- Two of these hold the foot pin of each linear actuator that raises a sweeper's hopper.
- Datum: the top of a steel cross bar, a tube 30 mm wide fore and aft with its corners rounded to 4.5 mm. The 16 mm pin lies across the machine, 35 mm above it.
- The actuator's foot is 30 mm wide and floats between the pair, whose inner faces stand 32 mm apart.
- The actuator leans 38.6° to 45.5° above level as it works. From 21 mm beyond the pin its body is wider than the gap.
- Peak push is 6 kN, shared by the pair.
- Four per machine, 400 a year. Litter dust and water reach the place.

Each lug takes 3 kN. At the flattest lean, 2.34 kN of it acts level, 35 mm above the bar, which makes 82 N·m at the foot. A 6 mm plate with a 26 mm foot has a modulus of 676 mm³. That gives 121 MPa, or 133 MPa with the direct thrust, against 235 for S235. The foot ends 2 mm short of the bar's sides, over its rounded corners, so the weld there bridges a gap of up to 0.8 mm.

The hole is 16.2 mm, with 9 mm of plate above it. The top is 34 mm wide, and its corners matter: left square, they would reach 24 mm from the pin along the actuator and meet its body at 21. Rounded to 12 mm, they reach about 19.

The outline is laser-cut flat and welded on edge. It is symmetrical, so a lug fits any of the four places.

CAD program (OpenSCAD, mm):

```openscad
// Lift lug. Stands on z = 0, the top of the cross bar, with its hole along y at z = 35.

$fn = 96;

RAIL_TOP = 450;
CHUTE_BAR_X = 1395;
LIFT_ANCHOR = [CHUTE_BAR_X, 485];
LUG_T = 6;
LIFT_RAM = [484, 250, 16, 30, 50, 64, 130];

height = LIFT_ANCHOR[1] - RAIL_TOP;
foot = 26;
hole = LIFT_RAM[2] + 0.2;
thick = LUG_T;

half_width = hole / 2 + 9;  // at the top, before rounding
top = height + hole / 2 + 9;
corner = 12;

// Centre of a top corner's arc, tangent to the top and the leaning side
lean = atan((half_width - foot / 2) / top);
corner_z = top - corner;
corner_x = foot / 2 + corner_z * tan(lean) - corner / cos(lean);

module outline() {
    hull() {
        polygon([[-foot / 2, 0], [foot / 2, 0], [0, corner_z]]);
        for (s = [1, -1])
            translate([s * corner_x, corner_z])
                circle(r = corner);
    }
}

rotate([90, 0, 0])
    linear_extrude(height = thick, center = true)
        difference() {
            outline();
            translate([0, height])
                circle(d = hole);
        }
```
